Panes lean on small rollers as they pass along a wall. This is the upper skin of one 1,115 mm wall module, and it carries its rollers.
- Datum: the skin's lower left corner, 3 mm above the skin below. The skin may reach 410 mm up.
- It lies on two rails, 8 mm behind the glass. They have M5 threads at x = 90 and 1,025 mm, at heights of 42 and 382 mm. Welding may move a thread by 0.5 mm.
- One row of push-in rollers, 182 mm up, at x = 40, 385, 730 and 1,075 mm. Each snaps into a slot of 50 x 20 mm, and its wheel stands 3 mm proud of the skin.
- Nothing but the wheels may touch the glass.
- Load: 90 N a roller. Damp air.
- As light as is practical.
- 50 a year.

The rails lie 8 mm behind the glass and the wheels stand 3 mm proud, so the sheet must be 5 mm thick. In steel it would weigh 18 kg; in 5052 aluminium it weighs 6 kg and stands the damp. At 90 N a roller, between rails 340 mm apart, strength is no issue.

The outline, 1,115 x 407 mm, and the four roller slots are laser cut in one go. The outer slots end 15 mm from the panel's sides.

Screw heads must stay below the face, so the four holes are countersunk. A normal countersink would pull each head to one exact place, which welded rails can't promise. Hole and cone are therefore 1 mm wider than usual: 6.5 mm and 12.2 mm. An M5 screw can then sit 0.5 mm off centre, and its head still comes no higher than the face. The holes are drilled and countersunk after cutting.

CAD program (build123d, mm):

```python
"""Short upper panel. The brief's datum, its lower left corner, lies at x = 0, y = 1788; z = 0 is its back, on the rails."""

import math
from build123d import *

UP = (0, 0, 1)
RIGHT = (1, 0, 0)
BACK = (0, 1, 0)
HIGH = (Align.CENTER, Align.CENTER, Align.MAX)
CLEAR = {3: 3.4, 4: 4.5, 5: 5.5, 6: 6.6, 8: 9, 10: 11, 12: 13.5, 16: 17.5}
MODULES = {"Long": (1630, (150, 1480), (90, 815, 1540)),
           "Short": (1115, (150, 965), (90, 1025)),
           "Main": (5460, (450, 1480, 2510, 3540, 4300, 5010), (90, 980, 1860, 2770, 2865, 3730, 4550, 5370))}
PANEL_T = 5
PANEL_FOOT = 80
PANEL_SEAM = 1785
PANEL_TOP = 2195
SEAM = 3
PANEL_PLAY = 1  # the panels' screws may stand off centre in the long rails, and their heads still lie below the face
PANELS = {"Long": ("Long", 0, 1630, 47, 384, (2, 1, 1)), "Short": ("Short", 0, 1115, 40, 345, (2, 1, 1)),
          "Left": ("Main", 0, 2838, 40, 340, (2, 2, 2)), "Right": ("Main", 2842, 2618, 238, 340, (2, 2, 2))}
ROLLER_ROWS = (110, 215, 375, 590, 855, 1230, 1600, 1970)
CLOSE_COLUMN, CLOSE_PITCH = 2740, 62  # a column of close-set rollers, on the "Left" panel only
ROLLER_SLOT = (50, 20)
RAIL_LEVELS = (160, 1040, 1740, 1830, 2170)
SLOT_COVERS = {"Long": (0, 1630), "Short": (0, 1115), "Left": (0, 1400), "Right": (1558, 2618)}
SLOT_SCREW_W = 89
SLOT_SCREW_PITCH = 450


def sin(angle):
    return math.sin(math.radians(angle))


def tan(angle):
    return math.tan(math.radians(angle))


def at(point, normal=UP, across=None):
    """A place whose z is the normal and whose x lies across it."""
    return Location(Plane(Vector(point), x_dir=across or (BACK if abs(normal[0]) > 0.9 else RIGHT), z_dir=normal))


def row(length, pitch):
    """Even steps, centred on 0, as many as the length takes."""
    count = round(length / pitch)
    return [(k - (count - 1) / 2) * pitch for k in range(count)]


def level(points, z):
    return [(x, y, z) for x, y in points]


def oblong(x0, x1, y0, y1, r=0):
    return [(x0, y0, r), (x1, y0, r), (x1, y1, r), (x0, y1, r)]


def outline(corners):
    """A face through corners (x, y), each rounded if it has a radius as well."""
    turns = []
    for k, corner in enumerate(corners):
        p, r = Vector(corner[:2]), corner[2] if len(corner) > 2 else 0
        a, b = ((Vector(corners[j % len(corners)][:2]) - p).normalized() for j in (k - 1, k + 1))
        half = a.get_angle(b) / 2
        turns.append((p + a * r / tan(half), p + (a + b).normalized() * (r / sin(half) - r), p + b * r / tan(half)) if r else (p,))
    edges = []
    for turn, following in zip(turns, turns[1:] + turns[:1]):
        edges += [Edge.make_three_point_arc(*turn)] if len(turn) > 1 else []
        edges.append(Edge.make_line(turn[-1], following[0]))
    return Face(Wire(edges))


def holes(d, points, depth, normal=UP):
    """Holes that go in at the points, against the normal. At a metric size they are tapped right through."""
    with Locations(*[at(p, normal) for p in points]):
        Cylinder(d / 2, depth, align=HIGH, mode=Mode.SUBTRACT)


def countersunk(m, points, depth, play=0):
    """For ISO 10642 heads. With play, hole and cone are so much wider."""
    d, rim = CLEAR[m] + play, 2.24 * m + play
    holes(d, points, depth)
    with Locations(*points):
        Cone(d / 2, rim / 2, (rim - d) / 2, align=HIGH, mode=Mode.SUBTRACT)


def panel_span(upper):
    return (PANEL_SEAM + SEAM, PANEL_TOP) if upper else (PANEL_FOOT, PANEL_SEAM)


def panel_rollers(kind, upper):
    _, _, width, first, pitch, low_rows = PANELS[kind]
    spots, start, last = [], 110 if kind == "Right" else 35, CLOSE_COLUMN - 70 if kind == "Left" else width - 35
    for w, share in zip(ROLLER_ROWS, (4, *low_rows, 1, 1, 1, 1)):
        spots += [(x, w) for k in range(-4, 40) if start <= (x := first + k * pitch / share) <= last]
    if kind == "Left":
        spots += [(CLOSE_COLUMN, w) for w in range(ROLLER_ROWS[0], PANEL_TOP, CLOSE_PITCH) if all(abs(w - rail) > 32 for rail in RAIL_LEVELS)]
    low, high = panel_span(upper)
    return [(x, w) for x, w in spots if low + 20 < w < high - 20]


def panel_screws(kind, upper):
    module, left, width = PANELS[kind][:3]
    low, high = panel_span(upper)
    return [(x - left, w) for x in MODULES[module][2] for w in RAIL_LEVELS if 0 < x - left < width and low < w < high]


def slot_screws(kind):
    start, end = SLOT_COVERS[kind]
    return [((start + end) / 2 + x, SLOT_SCREW_W) for x in row(end - start + SLOT_SCREW_PITCH / 2, SLOT_SCREW_PITCH)]


kind = "Short"
upper = True

with BuildPart() as panel:
    with BuildSketch():
        add(outline(oblong(0, PANELS[kind][2], *panel_span(upper))))
        with Locations(*panel_rollers(kind, upper)):
            SlotOverall(*ROLLER_SLOT, mode=Mode.SUBTRACT)
    extrude(amount=PANEL_T)
    countersunk(5, level(panel_screws(kind, upper), PANEL_T), PANEL_T, PANEL_PLAY)
    if not upper:
        countersunk(5, level(slot_screws(kind), PANEL_T), PANEL_T)

result = panel.part
```
